Please design the body that holds a robot joint's motor in line with its gear. Three go into each arm, 6,000 a year.

Heights run from the gear's brim, which it clamps on a 110 mm bearing ring.
- Housing: a face at 6 mm with a 91 mm bore above it. Twelve M4 on a 102 mm circle and a 4 mm dowel pass through to the gear; four M3 on the same circle keep the drive shut outside its housing. Joint torque peaks at 150 Nm.
- Bearing plate: 88.04 mm, pressed in from 0.8 to 3 mm. The bore's first 0.8 mm holds an O-ring, which lies on the brim.
- Stator: 84.9 mm, bonded, ending at 36.5 mm; 4 Nm peak, and it gets hot. Its leads leave at the far end, 38 mm off the axis.
- Rear shaft bearing: 42 × 7 mm, from 38 mm, free to slide on a 1 mm spring.
- Brake: on a face at 48.5 mm, with a 39 mm spigot and three M3 on a 64 mm circle.
- Four M3 posts for electronics, on a 79 mm circle.

Stator, both shaft bearings and brake must share one axis. I make the carrier a cup whose bores only get smaller inward: 88, 85, 83, 42 and 39 mm. All of them can be turned from the open end in one chucking. The material is 6061-T6, which also leads the stator's heat to the housing.

The flange is 6 mm thick and 109.6 mm across. It lies between housing and gear, so the twelve M4 clamp it and it passes the joint's torque on. Four counterbores sink the M3 heads 0.3 mm below its face, clear of the housing.

The first 3 mm of the bore are held to H6 for the pressed plate. The stator has 0.05 mm of glue a side and stops on a 1 mm shoulder. Round it the wall is 2.8 mm, since the outside must pass the 91 mm bore.

The end is 10.5 mm thick, enough for the sliding bearing, its spring and the brake's spigot in line. A 6 mm hole lets the leads through.

The part in FreeCAD (millimetres):

```python
"""Arm motor carrier. Z = 0 lies 38 mm below the face of the gear's brim, from which the brief's heights run."""

import math

import FreeCAD as App
import Part
from FreeCAD import Vector

PILOT_PLAY = 0.06
LEAD_IN = 0.4
CLEAR = {2: 2.4, 2.5: 2.9, 3: 3.4, 4: 4.5, 6: 6.6, 8: 9}
HEAD = {2: (3.8, 1.5), 2.5: (4.5, 2), 3: (5.5, 2.5), 4: (7, 3), 6: (10, 5), 8: (13, 6)}  # ISO 4762: head, key
POST_ANGLES = (0, 180, 50, 225)  # the first two carry the cable plate, the last is the earth
BRAKE_ANGLES = (90, 210, 330)
DRIVE_ANGLES = (45, 135, 225, 315)  # the screws that keep a drive shut outside its housing
STACK_PILOT = 2.5

gear_d = 110
spline_z, spline_h, roller_w, brim_t = 4, 10, 20, 3
web_bolt_r, web_bolts, web_dowel = 51, (12, 0), 195
bolt, drive_screw = 4, (3, 12)
carrier_t, web_t = 6, 5.5
bearing_d, bearing_w = 42, 7
stator_d, stator_h, lead_hole = 85, 31, 6
brake_bolt_r, brake_screw = 32, (3, 25)
post, post_r = 3, 39.5

gear_r, carrier_r = gear_d / 2, stator_d / 2 + 3
spline_top = spline_z + spline_h
brim_z = spline_top + roller_w + 1
carrier_z = brim_z + brim_t
web_z = carrier_z + carrier_t
web_top = web_z + web_t
plate_r = stator_d / 2 + 1.5
plate_top = carrier_z + 3
drive_screw_z, drive_screw_bore = web_z - drive_screw[0] - 0.3, round(HEAD[drive_screw[0]][0] + 0.4, 1)
stator_z = plate_top + 2.5
stator_top = stator_z + stator_h
rear_bearing_z = stator_top + 1.5
spring_top = rear_bearing_z + bearing_w + 1
brake_z = spring_top + STACK_PILOT
brake_pilot_r = bearing_d / 2 - 1.5
lead_r = stator_d / 2 - 1.2 - lead_hole / 2


def polar(r, angle):
    return r * math.cos(math.radians(angle)), r * math.sin(math.radians(angle))


def spots(r, angles):
    return [polar(r, angle) for angle in angles]


def circle_of(r, count, start):
    return spots(r, [start + k * 360 / count for k in range(count)])


def chamfered(outline):
    """The corners (r, z) of a closed outline; a third number breaks that corner."""
    corners = []
    for before, corner, after in zip([outline[-1], *outline], outline, [*outline[1:], outline[0]]):
        if len(corner) == 2:
            corners.append(corner)
            continue
        for other in (before, after):
            share = corner[2] / math.dist(corner[:2], other[:2])
            corners.append((corner[0] + (other[0] - corner[0]) * share, corner[1] + (other[1] - corner[1]) * share))
    return corners


def turned(outline):
    points = [Vector(r, 0, z) for r, z in chamfered(outline)]
    section = Part.Face(Part.makePolygon(points + points[:1]))
    return section.revolve(Vector(0, 0, 0), Vector(0, 0, 1), 360)


def holes(centres, d, bottom, top):
    return [Part.makeCylinder(d / 2, top - bottom, Vector(x, y, bottom)) for x, y in centres]


stator, seat, outer = stator_d / 2, bearing_d / 2, carrier_r - PILOT_PLAY / 2
motor_carrier_outline = [
    (plate_r, carrier_z, 0.3),
    (gear_r - 0.2, carrier_z, LEAD_IN),
    (gear_r - 0.2, web_z, LEAD_IN),
    (outer, web_z),
    (outer, web_top + 1),
    (outer - 0.2, web_top + 2),
    (outer - 0.2, brake_z, 0.8),
    (brake_pilot_r, brake_z, 0.3),
    (brake_pilot_r, spring_top),
    (seat, spring_top),
    (seat, rear_bearing_z, LEAD_IN),
    (stator - 1, rear_bearing_z),
    (stator - 1, stator_top),
    (stator, stator_top),
    (stator, plate_top, 0.3),
    (plate_r, plate_top),
]
web_spots = circle_of(web_bolt_r, *web_bolts)
drive_spots = spots(web_bolt_r, DRIVE_ANGLES)

piece = turned(motor_carrier_outline)
piece = piece.cut(holes(web_spots, CLEAR[bolt], carrier_z, web_z))
piece = piece.cut(holes([polar(web_bolt_r, web_dowel)], bolt, carrier_z, web_z))
piece = piece.cut(holes(drive_spots, CLEAR[drive_screw[0]], carrier_z, web_z))
piece = piece.cut(holes(drive_spots, drive_screw_bore, drive_screw_z, web_z))
piece = piece.cut(holes(spots(brake_bolt_r, BRAKE_ANGLES), brake_screw[0], rear_bearing_z, brake_z))
piece = piece.cut(holes(spots(post_r, POST_ANGLES), post, rear_bearing_z, brake_z))
piece = piece.cut(holes([(0, lead_r)], lead_hole, rear_bearing_z, brake_z))

result = piece
Part.show(result)
```
